- Lifts wafers of 150 and 200 mm, 0.5 thick, from cassettes of 4.76 mm pitch, holds them by vacuum and is turned over with them.
- Datum: middle of the rear edge; x forward.
- Holder: grips the root up to x = 43, 56 wide. M3 screws at x = 10 and 38, y = ±24; 3 mm dowels at (24, -24) and (27, 24). The vacuum port is below, at (6, 16.5).
- Wafer centre: x = 185, on the lower face.
- Wafer sensor: a flat film, 18 x 25 x 1.1, centred at x = 116, with a neck 10 wide and 6 long behind it and a lead 3.4 wide to the rear, which leaves upward at x = 32. It must face the wafer, which has to be earthed.
- Load: 0.5 kg at the wafer centre, outside cassettes; vacuum -50 kPa.
- Replaceable without mounting it wrong way up. 300 a year.

The slot leaves 4.26 mm between wafers. A 2 mm fork keeps about 1.1 mm above and below. It must conduct, hold fine channels and take knocks, so I mill it from 7075-T6 sheet, taped down and faced on both sides to keep it flat.

It is 130 wide, with a throat of 53 mm radius round the wafer's centre. Two suction pads, 6 wide and 0.3 deep, follow the throat at radius 61, inside the smaller wafer's 75. Their 1080 mm² hold 54 N.

Vacuum runs in channels 1.1 deep in the upper face, with a shallow step for a bonded foil. Over the pads 0.6 mm of metal remains.

The sensor lies in a pocket with a window toward the wafer. One dowel has a hole, the other a slot; staggered by 3 mm, they let the fork fit one way up only.

Droop is the price: I expect 0.3 mm under a wafer and 2.3 mm under 0.5 kg, to be tested.

The model, in FreeCAD:

```python
"""Fork. The origin lies 168 behind the middle of the rear edge, halfway through the thickness; the wafer's side looks to -Z."""

import math
import FreeCAD as App
import Part
from FreeCAD import Vector


def polar(radius, angle, centre=(0, 0)):
    return centre[0] + radius * math.cos(math.radians(angle)), centre[1] + radius * math.sin(math.radians(angle))


def grid(firsts, seconds):
    return [(a, b) for a in firsts for b in seconds]


def both(*values):
    return [side * value for value in values for side in (-1, 1)]


def mirrored(half):
    """An outline that is symmetric about X, from its half on the +Y side."""
    return [*half, *[(x, -y) for x, y in reversed(half)]]


CLEARANCE = {3: 3.4, 4: 4.5, 5: 5.5, 6: 6.6, 8: 9}  # ISO 273, medium
PILOT_PLAY = 0.04
DOWEL_TRAVEL = 2
DOWEL_LEAD = 0.3
ROOT_X = 168
NECK_HALF = 28
FORK_T = 2
CLAMP_SCREWS = grid((178, 206), both(24))
FORK_DOWELS = [(192, -24), (195, 24)]  # staggered, so that the fork fits only one way up
PORT_X = 174
PORT_D = 2
FORK_HALF, THROAT_R, WAFER_X = 65, 53, 353
FORK_OUTLINE = mirrored([(377, THROAT_R + 2), (367, FORK_HALF), (264, FORK_HALF), (241, NECK_HALF), (ROOT_X, NECK_HALF)])
FORK_CORNER = 3.5
CHANNEL_Y, HORN_Y, CHANNEL_CROSS_X = 16.5, 59, 186
CHANNEL_RUN = [(251, CHANNEL_Y), (305, HORN_Y), (365, HORN_Y)]
BAND_W = 6.6
BAND_DEPTH = 0.35
VACUUM_W, VACUUM_DEPTH = 3.4, 1.1
SUCTION_R, SUCTION_ANGLE, SUCTION_END, SUCTION_W, SUCTION_DEPTH, SUCTION_HOLES = 61, 160, 364, 6, 0.3, (340, 358)
SENSOR_X, SENSOR_SIZE, SENSOR_NECK, SENSOR_LEAD, SENSOR_LEAD_END = 284, (18, 25), (6, 10), 3.4, 200
SENSOR_DEPTH, SENSOR_WINDOW = 1.1, (12, 19)


def prism(wire, height):
    return Part.Face(wire).extrude(Vector(0, 0, height))


def drill(body, places, diameter, level, depth):
    return body.cut([Part.makeCylinder(diameter / 2, depth, Vector(x, y, level - depth)) for x, y in places])


def ream(body, places, diameter, level, depth):
    """A dowel hole with its lead-in."""
    body = drill(body, places, diameter, level, depth)
    return body.cut([
        Part.makeCone(diameter / 2, diameter / 2 + DOWEL_LEAD, DOWEL_LEAD, Vector(x, y, level - DOWEL_LEAD))
        for x, y in places
    ])


def dowel_slot(body, dowel, diameter, level, depth):
    """It runs toward the dowel or pilot that locates the piece, and clocks the piece whatever their distance."""
    x, y = dowel
    run = [(x, y - DOWEL_TRAVEL / 2), (x, y + DOWEL_TRAVEL / 2)]
    width = diameter + PILOT_PLAY
    walls = prism(track(run, width, level - depth), depth)
    lead = Part.makeLoft([track(run, width, level - DOWEL_LEAD), track(run, width + 2 * DOWEL_LEAD, level)], True, True)
    return body.cut(walls).cut(lead)


def rounded(solid, radius):
    """The solid with its upright edges rounded."""
    return solid.makeFillet(radius, [e for e in solid.Edges if abs(e.tangentAt(e.FirstParameter).z) > 0.9])


def rounded_block(x, length, width, radius, z, height):
    """A block centred on (x, 0)."""
    return rounded(Part.makeBox(length, width, height, Vector(x - length / 2, -width / 2, z)), radius)


def track(points, width, z=0):
    """The outline of a band of that width along the points, with round ends and corners."""
    r = width / 2
    loop = [Vector(x, y, z) for x, y in points]
    loop += loop[-2:0:-1]  # there and back, with the outline on the right
    corners = []
    for i, p in enumerate(loop):
        before = (p - loop[i - 1]).normalize()
        after = (loop[(i + 1) % len(loop)] - p).normalize()
        n1 = Vector(before.y, -before.x, 0)
        n2 = Vector(after.y, -after.x, 0)
        if before.cross(after).z < -1e-9:
            corners.append([p + (n1 + n2) * (r / (1 + n1.dot(n2)))])
        else:
            corners.append([p + n1 * r, p + (before - after).normalize() * r, p + n2 * r])
    edges = []
    for corner, following in zip(corners, corners[1:] + corners[:1]):
        if len(corner) == 3:
            edges.append(Part.Arc(*corner).toShape())
        edges.append(Part.LineSegment(corner[-1], following[0]).toShape())
    return Part.Wire(edges)


def channels(width, z, height):
    """The vacuum channels from the root's port to both horns."""
    port_side = track([(PORT_X, CHANNEL_Y), *CHANNEL_RUN], width, z)
    # the cross channel's round end stays inside the first channel
    cross = track([(CHANNEL_CROSS_X, CHANNEL_Y - 1), (CHANNEL_CROSS_X, -CHANNEL_Y), *[(x, -y) for x, y in CHANNEL_RUN]], width, z)
    return prism(port_side, height).fuse(prism(cross, height)).removeSplitter()


def sensor_pocket(play, z, height):
    length, width = SENSOR_SIZE
    seat = rounded_block(SENSOR_X, length + 2 * play, width + 2 * play, 1.7 + play, z, height)
    neck = rounded_block(SENSOR_X - length / 2, 2 * (SENSOR_NECK[0] + play), SENSOR_NECK[1] + 2 * play, 1.7 + play, z, height)
    lead = prism(track([(SENSOR_LEAD_END, 0), (SENSOR_X, 0)], SENSOR_LEAD + 2 * play, z), height)
    return seat.multiFuse([neck, lead]).removeSplitter()


def suction_pads(z, height):
    r = SUCTION_W / 2
    wafer = (WAFER_X, 0)
    start = 180 - math.degrees(math.asin(HORN_Y / SUCTION_R))
    inner_start = 180 - math.degrees(math.asin((HORN_Y - r) / (SUCTION_R - r)))
    bend = polar(SUCTION_R, start, wafer)
    tip = polar(SUCTION_R, SUCTION_ANGLE, wafer)

    def at(point):
        return Vector(point[0], point[1], z)

    horn_outer, horn_inner = at((SUCTION_END, HORN_Y + r)), at((SUCTION_END, HORN_Y - r))
    bend_top = at((bend[0], HORN_Y + r))
    outer_start, outer_end = at(polar(SUCTION_R + r, start, wafer)), at(polar(SUCTION_R + r, SUCTION_ANGLE, wafer))
    inner_end, inner_bend = at(polar(SUCTION_R - r, SUCTION_ANGLE, wafer)), at(polar(SUCTION_R - r, inner_start, wafer))
    outline = Part.Wire([
        Part.LineSegment(horn_outer, bend_top).toShape(),
        Part.Arc(bend_top, at(polar(r, (90 + start) / 2, bend)), outer_start).toShape(),
        Part.Arc(outer_start, at(polar(SUCTION_R + r, (start + SUCTION_ANGLE) / 2, wafer)), outer_end).toShape(),
        Part.Arc(outer_end, at(polar(r, SUCTION_ANGLE + 90, tip)), inner_end).toShape(),
        Part.Arc(inner_end, at(polar(SUCTION_R - r, (inner_start + SUCTION_ANGLE) / 2, wafer)), inner_bend).toShape(),
        Part.LineSegment(inner_bend, horn_inner).toShape(),
        Part.Arc(horn_inner, at((SUCTION_END + r, HORN_Y)), horn_outer).toShape(),
    ])
    pad = prism(outline, height)
    return [pad, pad.mirror(Vector(0, 0, 0), Vector(0, 1, 0))]


top = FORK_T / 2
corners = [Vector(x, y, -top) for x, y in FORK_OUTLINE]
fork = rounded(prism(Part.makePolygon(corners + corners[:1]), FORK_T), FORK_CORNER)
fork = fork.cut(prism(track([(WAFER_X, 0), (2 * WAFER_X, 0)], 2 * THROAT_R, -top), FORK_T))
fork = fork.cut(channels(BAND_W, top - BAND_DEPTH, BAND_DEPTH))
fork = fork.cut(channels(VACUUM_W, top - VACUUM_DEPTH, VACUUM_DEPTH))
fork = fork.cut(sensor_pocket(0.1, top - SENSOR_DEPTH, SENSOR_DEPTH))
fork = fork.cut(rounded_block(SENSOR_X, *SENSOR_WINDOW, 2, -top, FORK_T))
fork = fork.cut(suction_pads(-top, SUCTION_DEPTH))
fork = drill(fork, [(PORT_X, CHANNEL_Y), *grid(SUCTION_HOLES, both(HORN_Y))], PORT_D, top, FORK_T)
fork = drill(fork, CLAMP_SCREWS, CLEARANCE[3], top, FORK_T)
fork = ream(fork, FORK_DOWELS[:1], 3, top, FORK_T)
fork = dowel_slot(fork, FORK_DOWELS[1], 3, top, FORK_T)

result = fork.removeSplitter()
Part.show(result)
```
